A rubber lip seal closes each side of a small ball bearing. It needs a stiff core, or grease pressure would bulge it outward.

- The core lies in a 54 mm recess of the outer ring, on a floor that starts at 52 mm diameter, 6.5 mm from the bearing's middle.
- At least 0.5 mm of rubber must fit between its edge and the recess's wall.
- The shaft's ring turns inside it, 40.3 mm in diameter. The lip needs at least 1 mm of free rubber there to flex.
- A cover's underside is 7.9 mm from the bearing's middle, and 0.85 mm of rubber goes between. From 51 mm diameter outward the cover steps down to 7.3 mm, and clamps the rubber over the core's edge.
- Grease pushes from inside with up to 1.2 bar.
- Rubber must bond to it.
- Quantity: 60,000 a year.

The core only has to be flat, stiff and cheap, so it is a plain ring of DC01 strip, pierced and blanked in one stroke. Phosphating and a coat of bonding agent give the rubber its bond.

Between the 7.9 mm cover and the 6.5 mm floor, 0.85 mm of rubber leaves 0.55 mm for steel; I use 0.4 mm. Grease at 1.2 bar pushes on it with 0.12 × π/4 × (52² - 43.5²) = 77 N. This acts about 2.2 mm inside the clamped edge, a moment of 77 × 2.2 / 2π = 27 Nmm per radian. The ring alone would tip by 27 / (210,000 × 0.4³/12 × ln(52.6/43.5)) = 0.127 rad, or 0.56 mm at the bore. It doesn't get that far: after 7.9 - 6.5 - 0.4 - 0.85 = 0.15 mm its rubber meets the cover, which carries the rest. The steel is then bent to about 66 N/mm², under half of DC01's lowest yield point of 140 N/mm².

The outside is 52.6 mm. It rests on the floor by 0.3 mm all round and leaves 0.7 mm for rubber at the edge. The bore is 43.5 mm, 1.6 mm from the turning ring. That supports the rubber almost to the lip and leaves the lip free to move. The round bore also lets a pilot centre the washer in the seal's mould.

The model, in FreeCAD:

```python
"""Seal washer."""

import FreeCAD as App
import Part
from FreeCAD import Vector

RECESS_Z = 6.5
SHEET_T, WASHER_D, WASHER_BORE = 0.4, 52.6, 43.5  # the washer backs the rubber almost to the lip; under full grease pressure the rubber leans on the cover

base = Vector(0, 0, RECESS_Z)
washer = Part.makeCylinder(WASHER_D / 2, SHEET_T, base)
washer = washer.cut(Part.makeCylinder(WASHER_BORE / 2, SHEET_T, base))

result = washer
Part.show(result)
```
